On a pool robot's caddy, this piece joins a straight column to a two-shell loop handle that leans back 24 degrees from it.

- Column: a tube 76 × 20 mm outside with 7 mm corners, 1.5 mm wall, open at the top. Two 5.5 mm holes lie 20 mm either side of its middle, 28 mm below the top.
- The centre line bends 59 mm above the column's top. The handle's lower edge lies about 30 mm past the bend, with an entry 76.6 × 20.4 mm.
- Inside the handle, two 8 mm pegs point forward from the rear shell, 22 mm either side of the middle and 60 mm past the bend.
- Facing bosses at ±25 mm, 90 mm past the bend, clamp whatever lies from 7 to 10 mm behind the centre plane.
- A 100 N pull at the grip gives 27 N m at the column's top.
- Outdoor use; 30,000 a year.

The hard spot is the column's mouth, where 27 N m must pass from a bent piece into a thin tube. Glass-filled polypropylene gives the stiffness, and a channel open to the front moulds without side slides.

Above the column the channel keeps the tube's 76 × 20 mm outline, but for square front corners, and has a 3 mm wall, so it sits on the tube's edge. Below, a plug 72.6 mm wide reaches 50 mm into the column, with 0.2 mm of play a side. Five ribs run through the root and up to 49 mm above it; they reach almost to the tube's front wall. With them the plug's section modulus is about 820 mm³, so the stress is 27,200 / 820, or 33 MPa. Just above the ribs the bare channel has about 640 mm³ against 100 N × 223 mm, or 35 MPa: the highest stress is there.

Two bosses in the plug take screws through the column. At the top, the 3 mm web fills the clamp's gap, and two 10 mm holes pass over the pegs.

CAD program (CadQuery, mm):

```python
"""Neck, in the column's frame: x runs forward from the column's rear face, z up along it, and the column's top is at z = 389."""

import math
import cadquery as cq

WALL = 3  # of the channel
THIN = 2.5  # wall of the plug
FINE = 0.6  # draft of ribs, bosses and screw holes
PILOT = {2.9: 2.3, 3.5: 2.8, 4.2: 3.4, 4.8: 3.9}  # cored holes for thread-forming screws
COLUMN_LEAN, COLUMN_W, COLUMN_T, COLUMN_R, COLUMN_WALL = 3, 76, 20, 7, 1.5
COLUMN = cq.Location((82, 0, 336), (0, 1, 0), COLUMN_LEAN)  # on its rear face, z along it
COLUMN_TOP = 389
PLUG_FRONT = 13.8
BOLT_Y = 20
NECK_SCREW_Z = 361
LOOP_LEAN = 21
LOOP = cq.Plane(
    origin=(104, 0, 813),
    xDir=(0, -1, 0),
    normal=(-math.cos(math.radians(LOOP_LEAN)), 0, -math.sin(math.radians(LOOP_LEAN))),
)
NECK_PEGS = [(-22, 28), (22, 28)]
PEG_D = 8


def slope(degrees):
    return math.tan(math.radians(degrees))


def polar(r, degrees, about=(0, 0)):
    return about[0] + r * math.cos(math.radians(degrees)), about[1] + r * math.sin(math.radians(degrees))


def in_column(point):
    """A point of the assembly in the column's frame."""
    return (COLUMN.inverse * cq.Location(cq.Vector(point))).toTuple()[0]


def neck_line(start):
    """The neck's middle line in the column's frame, from height start through the bend to the top."""
    origin_x, _, origin_z = in_column(LOOP.origin)
    bend = COLUMN_LEAN + LOOP_LEAN
    x = COLUMN_T / 2
    knee = (x, origin_z - (x - origin_x) / slope(bend))
    return (
        cq.Workplane("XZ")
        .moveTo(x, start)
        .lineTo(x, knee[1] - 9)
        .tangentArcPoint(polar(9, 90 + bend, knee), relative=False)
        .lineTo(*polar(100, 90 + bend, knee))
    )


def neck_body(inset=0):
    """A channel that bends back, open to the front; with an inset, its room."""
    half = COLUMN_W / 2 - inset
    rear, front = inset - COLUMN_T / 2, COLUMN_T / 2 + inset
    section = (
        cq.Sketch()
        .polygon([(front, -half), (front, half), (rear, half - 0.7), (rear, 0.7 - half), (front, -half)])
        .vertices("<X")
        .fillet(COLUMN_R - inset)
        .reset()
    )
    start = COLUMN_TOP + inset
    return (
        cq.Workplane("XY", origin=(COLUMN_T / 2, 0, start))
        .placeSketch(section)
        .sweep(neck_line(start), transition="transformed")
    )


def neck_plug(inset, z0, z1):
    """The end that plugs into the column; with an inset, its room, which is open to the front."""
    wall = COLUMN_WALL + 0.2
    front, half = PLUG_FRONT + 10 * bool(inset), COLUMN_W / 2 - wall
    profile = (
        cq.Workplane("XY", origin=(0, 0, z0))
        .polyline([(front, -half), (front, half), (wall, half - 0.3), (wall, 0.3 - half)])
        .close()
    )
    if inset:
        profile = profile.offset2D(-inset)
    return profile.extrude(z1 - z0).edges("|Z").edges("<X").fillet(6 - inset)


plug = COLUMN_WALL + 0.2
neck = (
    neck_body()
    .cut(neck_body(WALL))
    .union(neck_plug(0, COLUMN_TOP - 50, COLUMN_TOP + 1))
    .cut(neck_plug(THIN, COLUMN_TOP - 51, COLUMN_TOP + WALL + 1))
)

# ribs through the plug's root
rib_z0, rib_z1 = COLUMN_TOP - 49.8, COLUMN_TOP + 49
for y in (-29.4, -10, 0, 10, 29.4):
    neck = neck.union(
        cq.Workplane("YZ", origin=(plug + 1, y, (rib_z0 + rib_z1) / 2))
        .rect(2.6, rib_z1 - rib_z0)
        .extrude(COLUMN_T - 2 * plug - 1, taper=FINE)
    )

for y in (-BOLT_Y, BOLT_Y):
    boss = (
        cq.Workplane("YZ", origin=(plug + 1, y, NECK_SCREW_Z))
        .circle(5)
        .extrude(COLUMN_T - 2 * plug - 1, taper=FINE)
    )
    # the screw hole has its size at half its depth
    r, change = PILOT[4.8] / 2, COLUMN_T / 2 * slope(FINE)
    pilot = cq.Solid.makeCone(
        r + change, r - change, COLUMN_T, cq.Vector(COLUMN_T, y, NECK_SCREW_Z), cq.Vector(-1, 0, 0)
    )
    neck = neck.union(boss).cut(cq.Workplane(obj=pilot))

for p in NECK_PEGS:
    x, y, z = in_column(LOOP.toWorldCoords((*p, COLUMN_T / 2 - WALL / 2)))
    neck = neck.cut(cq.Workplane("YZ", origin=(x - 6, y, z)).circle((PEG_D + 2) / 2).extrude(12))

result = neck
```
